This part joins a horizontal carbon tube to an upright steel shaft that swings it. The arm feeds forces to a person's hand, so any play will be felt.

From the shaft's axis and the tube's centre line:

- The shaft's end is 9.98 mm in diameter and 17 mm long, centred on the tube's height, above a 14.5 mm collar. A key 3 mm wide and 16 long, with 0.2 mm chamfers, stands out of it by 1.2 mm, toward the tube.
- The tube is 14 mm outside and 12 inside, and starts 9 mm from the axis.
- A leaning hand puts 50 N down, 385 mm from the shaft.
- A crash into a stop passes up to 30 N m between shaft and arm.

The arm must come off the shaft for service. Two a year, for dry rooms.

Free of play in use and safe in a crash are two duties, so the hub has two grips. A 1.5 mm slit behind the 10 mm bore and two M3 screws clamp it to the shaft without play. A keyway toward the tube carries the crash: 30 N m / 5.5 mm = 5.5 kN on the 15.6 x 1.0 mm inside the key's chamfers is about 350 MPa, even if the clamp gave nothing. 6061-T6 bears some 390 MPa in such a seat.

The body is 20 x 15 mm and 17 mm high, as long as the shaft's end. One side of the slit is drilled clear and the other threaded, so no nuts are needed.

A solid spigot, 11.8 mm in diameter and 22 long, is bonded into the tube; two grooves store glue. At the first groove, 11 mm across, the leaning hand gives at most 50 x 370 / 131 mm³ = 141 MPa. The crash bends it harder, sideways: at most 30 N m / 131 mm³ = 229 MPa, where 6061-T6 yields at some 275. The hub is milled, its spigot turned and its keyway broached.

The part in FreeCAD (millimetres):

```python
"""Shoulder hub."""

import FreeCAD as App
import Part
from FreeCAD import Vector

END_CHAMFER = 0.5
HUB_BORE = 10
HUB_KEY = (3, 16, 1.8, 1.4)
SPIGOT_D, SPIGOT_L = 11.8, 22
GLUE_GROOVES, GLUE_GROOVE_W, GLUE_GROOVE_D = (6, 14), 1.5, 11
HUB_FRONT, HUB_BACK, HUB_W, HUB_H = 9, 11, 15, 17
HUB_SLIT = 1.5
HUB_SCREW_X, HUB_SCREW_Z = -7.6, 4.5
CLEARANCE = {2: 2.4, 3: 3.4, 4: 4.5, 5: 5.5, 6: 6.6}
LEAD_IN = 0.3
SIDES = (-1, 1)  # below and above the tube's centre line
X = Vector(1, 0, 0)
Y = Vector(0, 1, 0)
Z = Vector(0, 0, 1)


def half_section(*points):
    """The outline (radius, height) of a turned piece."""
    corners = [Vector(height, radius, 0) for radius, height in points]
    return Part.Face(Part.makePolygon(corners + corners[:1]))


def round_edges(part, radius, z):
    return [e for e in part.Edges if isinstance(e.Curve, Part.Circle) and abs(e.Curve.Radius - radius) < 0.01 and abs(e.Curve.Center.z - z) < 0.01]


def keyway(key, bore, length):
    """Through a hub, toward +x."""
    return Part.makeBox(bore / 2 + key[3], key[0], length, Vector(0, -key[0] / 2, -length / 2))


def spigot(x, y):
    """Bonded into the tube; the grooves store glue."""
    r = SPIGOT_D / 2
    grooves = [p for at in GLUE_GROOVES for p in ((r, at), (GLUE_GROOVE_D / 2, at), (GLUE_GROOVE_D / 2, at + GLUE_GROOVE_W), (r, at + GLUE_GROOVE_W))]
    section = half_section((0, 0), (r, 0), *grooves, (r, SPIGOT_L - END_CHAMFER), (r - END_CHAMFER, SPIGOT_L), (0, SPIGOT_L))
    return section.revolve(Vector(0, 0, 0), X, 360).translated(Vector(x, y, 0))


def hub_outline(z):
    w = HUB_W / 2
    points = [
        (HUB_FRONT, -w),
        (HUB_FRONT, w),
        (1 - HUB_BACK, w),
        (-HUB_BACK, w - 1),
        (-HUB_BACK, 1 - w),
        (1 - HUB_BACK, -w),
        (HUB_FRONT, -w),
    ]
    return Part.Face(Part.makePolygon([Vector(x, y, z) for x, y in points]))


hub = hub_outline(-HUB_H / 2).extrude(Z * HUB_H)
hub = hub.fuse(spigot(HUB_FRONT, 0)).removeSplitter()
hub = hub.cut(Part.makeCylinder(HUB_BORE / 2, HUB_H + 2, Vector(0, 0, -HUB_H / 2 - 1)))
hub = hub.makeChamfer(LEAD_IN, [e for z in SIDES for e in round_edges(hub, HUB_BORE / 2, z * HUB_H / 2)])
hub = hub.cut(keyway(HUB_KEY, HUB_BORE, HUB_H))
hub = hub.cut(Part.makeBox(HUB_BACK, HUB_SLIT, HUB_H, Vector(-HUB_BACK, -HUB_SLIT / 2, -HUB_H / 2)))
for e in SIDES:  # clear on one side of the slit, M3 on the other
    at = Vector(HUB_SCREW_X, 0, e * HUB_SCREW_Z)
    hub = hub.cut(Part.makeCylinder(CLEARANCE[3] / 2, HUB_W, at, Y))
    hub = hub.cut(Part.makeCylinder(1.5, HUB_W, at, -Y))

result = hub
Part.show(result)
```
